- Closes the underside of a splash-proof servo and supports its circuit board. 100,000 a year.
- Datum: middle of the cover's underside, z up, y lengthwise, mm. Nothing may stand below z 0.
- The housing above starts at z 1.8: outline 19.5x38.5, corner radius 1.25, inside 17.5x36.5. Posts round the screws fill its inside corners, from x ±5.1 and y ±14.6 outward.
- Four 1.7 screws at (±7.1, ±16.6), heads Ø3.2x0.8, each with a 1.7x0.4 O-ring under the head.
- Seam seal: a dispensed bead 0.5 thick.
- Board underside at z 2.2. Housing ledges hold its front down at y −13.4, outside x ±6.8; it needs support from below there.
- Board parts hang to about z 1; a trimmer at (−3.6, −8.7) hangs slightly lower.
- A foam pad, 8x7x2, at y 11.5 must press the board upward, squeezed about 30 %.
- Rubber lead bushing at the −y end: opening 5.2x2.4, centred at z 1.9. Its flange, 6.8 wide, 2.4 high and 0.9 thick, lies against the inside of the wall.

Only 1.8 mm is available for floor, seal and screw heads, so the cover is moulded in PA6-GF30, which stays stiff when thin.

The floor is 0.8 mm thick. That leaves 1.4 mm under the board and squeezes the 2 mm pad by 30 %. A relief 0.1 mm deep keeps the floor off the trimmer. Two small rests rise to z 2.1, just under the board's front edge, so the ledges above and the rests trap it with 0.1 mm of play.

Screw heads sink 0.85 mm and stay inside the underside. A smaller step below each head squeezes the ring's 0.4 mm cord to 0.32 mm.

Round the edge runs a groove 0.6 mm wide and 0.4 mm deep for the bead, which the closed seam squeezes by 20 %. Four straight lips, 1 mm high, locate the cover inside the housing with 0.1 mm of play. A notch at the −y end takes the lower part of the lead bushing.

The model, in build123d:

```python
"""Bottom cover."""

import math
from build123d import *

CASE_W, CASE_L, CORNER_R = 19.5, 38.5, 1.25
WALL = 1.0
LOW_SEAM = 1.8
SEAM_BREAK = 0.1
COVER_EDGE_R = 0.5
FLOOR = 0.8
DECK_UNDER = 18.0
LIP_T = 0.8
LIP_H = 1.0
LIP_PLAY = 0.1
REGISTER_R = 1.0
GROOVE_W = 0.6
GROOVE_H = 0.4
LEAD_IN, ROOT_R = 0.3, 0.3  # chamfer of the lips' outer top edges, inside corners
SCREW_X, SCREW_Y, POST_R = 7.1, 16.6, 2.0
SCREW_HEAD_D = 3.2
SCREW_CLEAR_D = 1.8
SCREW_SEAT = 0.85
SCREW_RING_SEAT_D = 2.65
SCREW_RING_SEAT_H = 0.32
SCREW_PLACES = [(sx * SCREW_X, sy * SCREW_Y) for sy in (-1, 1) for sx in (-1, 1)]
MOTOR_L = 15.0
BOARD_T = 0.8
BOARD_TOP = DECK_UNDER - MOTOR_L
BOARD_Z = BOARD_TOP - BOARD_T
LEDGE_Y = -13.4
LEDGE_X = 6.8
REST_W, REST_L = 1.2, 1.3  # two rests run from the cover's screw bosses under the ledges, and the board's front lies between them
TRIMMER_PLACE, TRIMMER_RELIEF, TRIMMER_RELIEF_DEPTH = (-3.6, -8.7), 5.5, 0.1  # the cover's floor keeps off the trimmer's rotor
LEAD_Z = 1.9
BUSHING_NECK = (5.2, 2.4)
BUSHING_FLANGE_W = 6.8
BUSHING_FLANGE_T = 0.9
UP = (Align.CENTER, Align.CENTER, Align.MIN)


def room_outline(width, length):
    """The inside of a case part, between its four corner posts."""
    with BuildSketch() as outline:
        Rectangle(width, length)
        with GridLocations(2 * (SCREW_X + POST_R), 2 * (SCREW_Y + POST_R), 2, 2):
            RectangleRounded(4 * POST_R, 4 * POST_R, POST_R, mode=Mode.SUBTRACT)
        fillet([v for v in outline.vertices() if math.isclose(abs(v.X), width / 2) or math.isclose(abs(v.Y), length / 2)], ROOT_R)
    return outline.sketch


def lip_outline(width, length):
    """Four straight lips that enter a room of this size between its posts."""
    with BuildSketch() as outline:
        with GridLocations(width - 2 * LIP_PLAY - LIP_T, 0, 2, 1):
            Rectangle(LIP_T, 2 * (SCREW_Y - POST_R - ROOT_R))
        with GridLocations(0, length - 2 * LIP_PLAY - LIP_T, 1, 2):
            Rectangle(2 * (SCREW_X - POST_R - ROOT_R), LIP_T)
    return outline.sketch


def groove_outline(width, length):
    """The gasket's groove round a room of this size."""
    with BuildSketch() as outline:
        RectangleRounded(width + 2 * GROOVE_W, length + 2 * GROOVE_W, REGISTER_R + GROOVE_W)
        RectangleRounded(width, length, REGISTER_R, mode=Mode.SUBTRACT)
    return outline.sketch


def bushing_seat():
    """The notch that middle case and cover leave for the bushing's neck and flange."""
    width, height = BUSHING_NECK
    with BuildPart() as seat:
        with Locations((0, -CASE_L / 2 + WALL, LEAD_Z)):
            Box(width, 3 * WALL, height, align=(Align.CENTER, Align.MAX, Align.CENTER))
            Box(BUSHING_FLANGE_W + 4 * LIP_PLAY, BUSHING_FLANGE_T + WALL / 2, height, align=(Align.CENTER, Align.MIN, Align.CENTER))
    return seat.part


with BuildPart() as cover:
    with BuildSketch():
        RectangleRounded(CASE_W, CASE_L, CORNER_R)
    extrude(amount=LOW_SEAM)
    fillet(cover.edges().group_by(Axis.Z)[0], COVER_EDGE_R)
    chamfer(cover.edges().group_by(Axis.Z)[-1], SEAM_BREAK)

    # Locating lips, well with the trimmer's relief, board rests, gasket groove, and seats for the screw heads and their rings
    inner_w, inner_l = CASE_W - 2 * WALL, CASE_L - 2 * WALL
    with BuildSketch(Plane.XY.offset(LOW_SEAM)):
        add(lip_outline(inner_w, inner_l))
    extrude(amount=LIP_H)
    chamfer([e for e in cover.edges().group_by(Axis.Z)[-1] if abs(e.center().X) > inner_w / 2 - LIP_T / 4 or abs(e.center().Y) > inner_l / 2 - LIP_T / 4], LEAD_IN)
    with BuildSketch(Plane.XY.offset(FLOOR)):
        add(room_outline(inner_w - 2 * (LIP_T + LIP_PLAY), inner_l - 2 * (LIP_T + LIP_PLAY)))
        with Locations(*SCREW_PLACES):
            Circle(SCREW_HEAD_D / 2 + WALL, mode=Mode.SUBTRACT)
    extrude(amount=LOW_SEAM - FLOOR, mode=Mode.SUBTRACT)
    with BuildSketch(Plane.XY.offset(FLOOR)):
        with Locations(TRIMMER_PLACE):
            RectangleRounded(TRIMMER_RELIEF, TRIMMER_RELIEF, WALL)
    extrude(amount=-TRIMMER_RELIEF_DEPTH, taper=45, mode=Mode.SUBTRACT)
    with Locations((0, LEDGE_Y + WALL / 2, FLOOR)), GridLocations(2 * LEDGE_X + REST_W, 0, 2, 1):
        Box(REST_W, REST_L, BOARD_Z - LIP_PLAY - FLOOR, align=(Align.CENTER, Align.MAX, Align.MIN))
    with BuildSketch(Plane.XY.offset(LOW_SEAM)):
        add(groove_outline(inner_w, inner_l))
    extrude(amount=-GROOVE_H, mode=Mode.SUBTRACT)
    add(bushing_seat(), mode=Mode.SUBTRACT)
    with Locations(*SCREW_PLACES):
        Cylinder(SCREW_HEAD_D / 2 + 0.1, SCREW_SEAT, align=UP, mode=Mode.SUBTRACT)
        Cylinder(SCREW_RING_SEAT_D / 2, SCREW_SEAT + SCREW_RING_SEAT_H, align=UP, mode=Mode.SUBTRACT)
        Cylinder(SCREW_CLEAR_D / 2, LOW_SEAM, align=UP, mode=Mode.SUBTRACT)

result = cover.part
```
